In a drone's retracting leg, a crank turns on a 10 mm shaft, whose full diameter ends 0.7 mm short of the servo, in a 12 mm outside bush, pressed into a 3 mm aluminium cheek that is too thin to hold it alone. This part backs the cheek on its inner side, between it and a servo with a 40 × 18 mm face; the servo reaches 30 mm to one side of the shaft's axis and 10 mm to the other, and its two M3 screws pass through 14 and 25 mm from the axis on the long side. In a hard landing a link pushes on the crank with 1,480 N, 7.2 mm outside the cheek's outer face, and the bush bears 250 MPa at rest. Plan for 6,000 a year.

The push acts outside the bush and tips the shaft in it, so length counts more than area. In the 3 mm cheek alone the pressure at the bush's edge would be at least 1,480 / 30 × (1 + 6 × 8.7 / 3) = 910 MPa. With 5 mm more the shaft bears on 7.3 mm, and it is 1,480 / 73 × (1 + 6 × 10.9 / 7.3) = 202 MPa, below the 250 allowed. So the block is 5 mm thick.

It is a plain plate of 6061-T6, 40 × 16 mm. That matches the servo's length and stays inside its width, and leaves 2 mm of metal beside the bush. The servo's own two screws pass through 3.4 mm holes and clamp servo, block and cheek together, so the block needs no fastening of its own.

A laser cuts the outline. The 12 mm bore is reamed, because a laser edge is too rough and tapered for a pressed bush.

The model, in build123d:

```python
"""Bearing block."""

import math
from functools import cache
from build123d import *

M3_CLEAR = 3.4
UP = (0, 0, 1)
DOWN = (0, 0, -1)
SERVO_Y = 140
SERVO_SCREWS_Y = (115, 126)
CRANK_BUSH_D = 12
BLOCK_T = 5


def outline(points, corner=None):
    """A closed sketch. A point's third entry breaks its corner: "R2" rounds it, "C0.5" chamfers it."""
    if sum(a[0] * b[1] - a[1] * b[0] for a, b in zip(points, points[1:] + points[:1])) < 0:
        points = points[::-1]
    runs = []
    for before, here, after in zip(points[-1:] + points, points, points[1:] + points[:1]):
        p, how = Vector(*here[:2]), here[2] if len(here) > 2 else corner
        u, v = (Vector(*before[:2]) - p).normalized(), (Vector(*after[:2]) - p).normalized()
        size, half = float(how[1:]) if how else 0, math.radians(u.get_angle(v)) / 2
        if not size:
            runs.append([p])
        elif how[0] == "C":
            runs.append([p + u * size, p + v * size])
        else:
            runs.append([p + u * (size / math.tan(half)), p + (u + v).normalized() * (size / math.sin(half) - size), p + v * (size / math.tan(half))])
    edges = []
    for run, following in zip(runs, runs[1:] + runs[:1]):
        if len(run) > 1:
            edges.append(Edge.make_line(*run) if len(run) == 2 else Edge.make_three_point_arc(*run))
        if (following[0] - run[-1]).length > 1e-6:
            edges.append(Edge.make_line(run[-1], following[0]))
    return Face(Wire(edges))


def rect(x0, x1, y0, y1, r=0):
    return outline([(x0, y0), (x1, y0), (x1, y1), (x0, y1)], f"R{r}")


def spun(profile, on=Plane.XY):
    """A profile of (radius, height) revolved about the plane's normal."""
    return on.location * Solid.revolve(Plane.XZ.location * outline(profile), 360, Axis.Z)


def hole(at, along, d, depth, ream=False, sink=0):
    return {"at": at, "along": along, "d": d, "depth": depth, "ream": ream, "sink": sink}


def drill(holes):
    """Drilled, reamed, countersunk and tapped holes, each with its 118 degree point."""
    cutters = []
    for h in holes:
        r, thread, length = h["d"] / 2, h.get("tap", 0) / 2, h.get("tap_depth", 0)
        sink = h.get("sink", 0) / 2
        mouth = [(thread, -0.5), (thread, length), (r, length)] if thread else [(sink + 0.5, -0.5), (r, sink - r)] if sink else [(r, -0.5)]
        cutters.append(spun([(0, -0.5), *mouth, (r, h["depth"]), (0, h["depth"] + 0.6 * r)], Plane(h["at"], z_dir=h["along"])))
    add(cutters, mode=Mode.SUBTRACT)


def plate(sketch, thickness, cutouts=(), holes=()):
    with BuildPart() as part:
        extrude(sketch, thickness, dir=UP)
        if cutouts:
            extrude(list(cutouts), thickness, dir=UP, mode=Mode.SUBTRACT)
        if holes:
            drill(holes)
    return part.part


BLOCK_SKETCH = rect(-30, 10, -8, 8, 2)
BLOCK_HOLES = [hole((0, 0, BLOCK_T), DOWN, CRANK_BUSH_D, BLOCK_T + 2, ream=True), *[hole((y - SERVO_Y, 0, BLOCK_T), DOWN, M3_CLEAR, BLOCK_T + 1) for y in SERVO_SCREWS_Y]]


@cache
def make_bearing_block():
    """Doubles the cheek round the crank's bush"""
    return plate(BLOCK_SKETCH, BLOCK_T, holes=BLOCK_HOLES)


result = make_bearing_block()
```
